Hardened pins of 19.94 mm carry the head of a concrete screed, and swing slowly by up to 33° in steel bosses. A boss is 100 mm long with a 26 mm bore; two of these bushes line it, with a 4 mm seal outside each and a grease hole at mid-length. As the head ploughs through concrete, the pair has to resist a tipping moment of 446 N m along the pin, besides about 1.5 kN of weight. Grease is pumped in from time to time, and some cement water gets about. A machine takes six, which makes 720 a year.

Between the seals 92 mm are free. Each bush takes 40 of them and leaves 12 mm at the middle, where the grease spreads to both. The tipping moment presses hardest at the outer ends: 446 N m × 46 mm / (20 × (92³ − 12³) / 12 mm⁴) = 16 MPa, which greased phosphor bronze carries at this slow swing.

The wall is 3 mm. The outside is 26.06 mm, for a press fit in the boss. That closes the bore by about 0.04 mm, so it is turned to 20.04 and leaves 0.06 mm of play on the pin.

Outside and bore are turned in one chucking, so the wall is even and two bushes line up in one boss. Both ends are chamfered, outside to start the pressing and inside to let the pin in.

The part in build123d (millimetres):

```python
"""Eye bush."""

from build123d import *

PIN_D = 20
TIGHT = 0.06
CLOSE_IN = 0.04
EYE_BUSH = (26, 40)
BUSH_FLANGE = 4


def outline(*corners, mode=Mode.ADD):
    """A polygon; a corner (x, y, r) is rounded."""
    face = Face(Wire.make_polygon([corner[:2] for corner in corners]))
    for x, y, *radius in corners:
        if radius:
            face = face.fillet_2d(radius[0], [face.vertices().sort_by_distance((x, y, 0))[0]])
    add(face, mode=mode)


def turned(*profile, mode=Mode.ADD):
    """A solid of revolution about z through the points (diameter, z); a corner (diameter, z, r) is rounded."""
    with BuildSketch(Plane.XZ) as half:
        outline(*[(d / 2, *rest) for d, *rest in profile])
    revolve(half.sketch, Axis.Z, mode=mode)


def bush(bore, seat, length, flange=0, mouth=0.5):
    """A bronze bush from z = 0."""
    bore, d, low = bore + CLOSE_IN, seat + TIGHT, -BUSH_FLANGE if flange else 0
    start = [(flange, low), (flange, 0), (d, 0)] if flange else [(d - 1, 0), (d, 1)]
    with BuildPart() as part:
        turned((bore + 2 * mouth, low), *start, (d, length - 1), (d - 1, length), (bore + 1, length), (bore, length - 0.5), (bore, low + mouth))
    return part.part


result = bush(PIN_D, *EYE_BUSH)
```
